Design the plate that closes the rear of a miniature motor and carries the sensor board. Datum: the face on which the rear yoke lies, z toward the rear; angles from the cable side.

- Yoke: 16 mm outside, 7.24 mm bore, in front of z = 0, with a 0.8 mm key pin at 7.5 mm radius, −63.75°.
- Three legs end at z = 0, at 40°, 160° and 280°. They are 3.2 mm wide, from 8.65 to 9.38 mm radius, and must locate this plate.
- Housing bore: 18.8 mm.
- Sensor board: 0.5 mm thick, at z = 1. Its chip stands forward to z = −0.2 on the axis, with bare pads inside a 4.5 mm radius.
- Cover: z = 1.5 to 3.5, with two M1.6 x 3 screws 7.2 mm from the axis at 90° and 270°. Round each screw the board has a 3.3 mm slot, and the cover's front a 3.4 mm recess, 1.2 mm deep.
- Flat tails 5 mm wide pass at 0°, and three wires at 190°, 8.7 mm out.

It conducts about half of 3.5 W. 1,000 a year.

This plate fixes the yoke's place, so it takes its own place from the legs: three 3.24 mm slots across a 0.6 mm rim centre and clock it, and its face stops on their ends. The same rim forms the yoke's 16.04 mm recess. 6061-T6 is non-magnetic and carries heat outward. It is turned, milled and anodised, which insulates the face under the board.

The plate is only 1 mm thick, too little for an M1.6 thread. Two 3.2 mm posts, 1.6 mm high, give each screw about 2 mm of thread and locate the board as well.

An 11 mm opening lets the chip through and keeps the metal 1 mm clear of its pads. Two notches, 5.6 mm wide and starting 7 mm from the axis, pass the tails and the wires. The outside is 18.76 mm, which leaves 0.02 mm a side for adhesive in the housing.

The model, in FreeCAD:

```python
"""End plate."""

import math
import FreeCAD as App
import Part
from FreeCAD import Vector

BOND = 0.04
MID_LEAD, WIDE_LEAD = 0.2, 0.3
MOTOR_BORE = 18.8
LEG_ANGLES = (40, 160, 280)
LEG_W = 3.2
YOKE_D = 16
STAGGER = 7.5  # half a cogging period between the stators, which leaves 0.3 of 2.2 mN m
LEAD_ANGLE = 190
KEY_D = 0.8
KEY_R = 7.5
KEY_ANGLE = 60
END_PLATE_T, END_RIM_H = 1, 0.6
NOTCH_X, NOTCH_W, NOTCH_R = 7, 5.6, 1.1  # in the end plate, for the tails and for the leads
WELL_D = 11  # stays 1 mm clear of the sensor's pads
POST_D, POST_H = 3.2, 1.6  # they locate the board and take the cover's screws
SCREW_D = 1.6
SCREW_R, SCREW_ANGLES = 7.2, (90, 270)
MOTOR_D = MOTOR_BORE - BOND
Z_AXIS = Vector(0, 0, 1)


def polar(radius, angle):
    return radius * math.cos(math.radians(angle)), radius * math.sin(math.radians(angle))


REAR_KEY = polar(KEY_R, -(KEY_ANGLE + STAGGER / 2))
SCREWS = [polar(SCREW_R, angle) for angle in SCREW_ANGLES]


def half_section(*corners):
    """Half the section of a turned piece, from corners (diameter, z) or (diameter, z, chamfer)."""
    spots = [Vector(c[0] / 2, 0, c[1]) for c in corners]
    outline = []
    for k, (corner, spot) in enumerate(zip(corners, spots)):
        if len(corner) == 3:
            outline += [spot + (near - spot).normalize() * corner[2] for near in (spots[k - 1], spots[(k + 1) % len(spots)])]
        else:
            outline.append(spot)
    return Part.Face(Part.makePolygon(outline + outline[:1]))


def notch_block():
    block = Part.makeBox(NOTCH_W, NOTCH_W, 2 * END_PLATE_T, Vector(NOTCH_X, -NOTCH_W / 2, -END_PLATE_T))
    return block.makeFillet(NOTCH_R, [e for e in block.Edges if e.BoundBox.ZLength > END_PLATE_T])


def leg_slot():
    """A slot along +x from the axis, with a chamfered mouth."""
    side, mouth = (LEG_W + BOND) / 2, (LEG_W + BOND) / 2 + MID_LEAD
    half = [(mouth, -2 * END_RIM_H), (mouth, -END_RIM_H), (side, -END_RIM_H + MID_LEAD), (side, 0)]
    outline = [Vector(0, y, z) for y, z in half] + [Vector(0, -y, z) for y, z in reversed(half)]
    return Part.Face(Part.makePolygon(outline + outline[:1])).extrude(Vector(MOTOR_D, 0, 0))


def hole(diameter, spot):
    return Part.makeCylinder(diameter / 2, 10, Vector(*spot, -5))


recess, notch, slot = YOKE_D + BOND, notch_block(), leg_slot()
plate = half_section((WELL_D, 0), (recess, 0), (recess, -END_RIM_H, MID_LEAD), (MOTOR_D, -END_RIM_H), (MOTOR_D, END_PLATE_T, WIDE_LEAD),
                     (WELL_D, END_PLATE_T)).revolve(Vector(0, 0, 0), Z_AXIS, 360)
posts = [Part.makeCylinder(POST_D / 2, POST_H, Vector(*spot, END_PLATE_T)) for spot in SCREWS]
posts = [post.makeChamfer(MID_LEAD, [e for e in post.Edges if e.BoundBox.ZMin > END_PLATE_T + POST_H - 0.01]) for post in posts]
plate = plate.multiFuse(posts).removeSplitter()
# Three slots across the rim take the three legs, which centre, clock and stop the plate
for angle in LEG_ANGLES:
    plate = plate.cut(slot.rotated(Vector(0, 0, 0), Z_AXIS, angle))
for angle in (0, LEAD_ANGLE):
    plate = plate.cut(notch.rotated(Vector(0, 0, 0), Z_AXIS, angle))
plate = plate.cut(hole(KEY_D, REAR_KEY))
for spot in SCREWS:
    plate = plate.cut(hole(SCREW_D, spot))  # M1.6

result = plate.removeSplitter()
Part.show(result)
```
